This is the outer top of a hinged, insulated hood on a laboratory mill. Distances are from the hinge axis, with the lid shut.
- It closes a folded pan 405 mm wide. The pan's rear wall has its outer face 18 mm behind and ends 88 mm up; its front edge lies 425.5 mm in front, with its underside 79 mm up. Side plates close the ends.
- Insulation, 268 mm square and centred 205 mm in front, reaches 106.4 mm up.
- The lid opens 90° before a wall 115 mm behind the axis.
- Open, its rear face leans on two rubber bumpers 14 mm across, 178 mm either side of the middle and 97 mm up.
- Unlocked, the lid rises by itself: a gas spring lifts with 8 N m, and the lid's other parts take 4.1 N m.
- A hand shuts it with up to 60 N at the front.
- It is wiped with detergent or ethanol.
- 300 a year.

Weight decides the material, because the gas spring leaves this sheet 3.9 N m. In 1.5 mm aluminium it weighs 0.78 kg, with its centre 203 mm in front of the hinge: 1.6 N m. The same sheet in steel would take 4.6 N m, 8.7 in all, and the lid would stay down.

It is one laser-cut blank with three bends, each of 1.5 mm inside radius, powder-coated after welding. The top lies 108 mm above the axis, just over the insulation. Opened, it therefore stops 7 mm short of the wall.

The rear lip is 20 mm deep and meets the pan's wall flush. Its flat part runs from 88 to 105 mm up, so the bumpers, which touch from 90 to 104 mm, bear on plain sheet and not on the seam. In front the top slopes down by 14 mm over 56 mm to a 15 mm lip, which covers the pan's edge and stiffens the place where the hand pushes.

CAD program (FreeCAD, mm):

```python
"""Lid skin, shut. The hinge axis runs along x at y = 205, z = 342; the front is towards -y, and z points up."""

import math

import FreeCAD as App
import Part
from FreeCAD import Vector

WIDTH = 405
SKIN = 1.5
LID_FRONT = -222
LID_BACK = 223
LID_TOP = 450
LIP_Z, LIP_H, BEVEL = 421, 15, 56
LID_SEAM = LID_TOP - 20
SKIN_LINE = [(LID_BACK, LID_SEAM), (LID_BACK, LID_TOP), (LID_FRONT + BEVEL, LID_TOP), (LID_FRONT, LIP_Z + LIP_H), (LID_FRONT, LIP_Z)]
SKIN_RADII = [2 * SKIN] * 3


def strip(corners, t, radii):
    """Section of bent sheet: corners and radii lie on one face, the metal to its left."""
    points = [Vector(0, y, z) for y, z in corners]
    axis = Vector(1, 0, 0)
    edges = []
    starts = []
    ends = []
    for depth in (0, t):
        left = axis.cross((points[1] - points[0]).normalize())
        start = points[0] + left * depth
        starts.append(start)
        for a, b, c, r in zip(points, points[1:], points[2:], radii):
            d1 = (b - a).normalize()
            d2 = (c - b).normalize()
            n1 = axis.cross(d1)
            n2 = axis.cross(d2)
            centre = b - d1 * (r * math.tan(d1.getAngle(d2) / 2)) + n1 * r
            bend = r - depth
            p1 = centre - n1 * bend
            p2 = centre - (n1 + n2).normalize() * bend
            p3 = centre - n2 * bend
            edges.append(Part.LineSegment(start, p1).toShape())
            edges.append(Part.Arc(p1, p2, p3).toShape())
            start = p3
        left = axis.cross((points[-1] - points[-2]).normalize())
        end = points[-1] + left * depth
        edges.append(Part.LineSegment(start, end).toShape())
        ends.append(end)
    edges.append(Part.LineSegment(*starts).toShape())
    edges.append(Part.LineSegment(*ends).toShape())
    return Part.Face(Part.Wire(Part.sortEdges(edges)[0]))


section = strip(SKIN_LINE, SKIN, SKIN_RADII)
skin = section.translated(Vector(-WIDTH / 2, 0, 0)).extrude(Vector(WIDTH, 0, 0))

result = skin
Part.show(result)
```
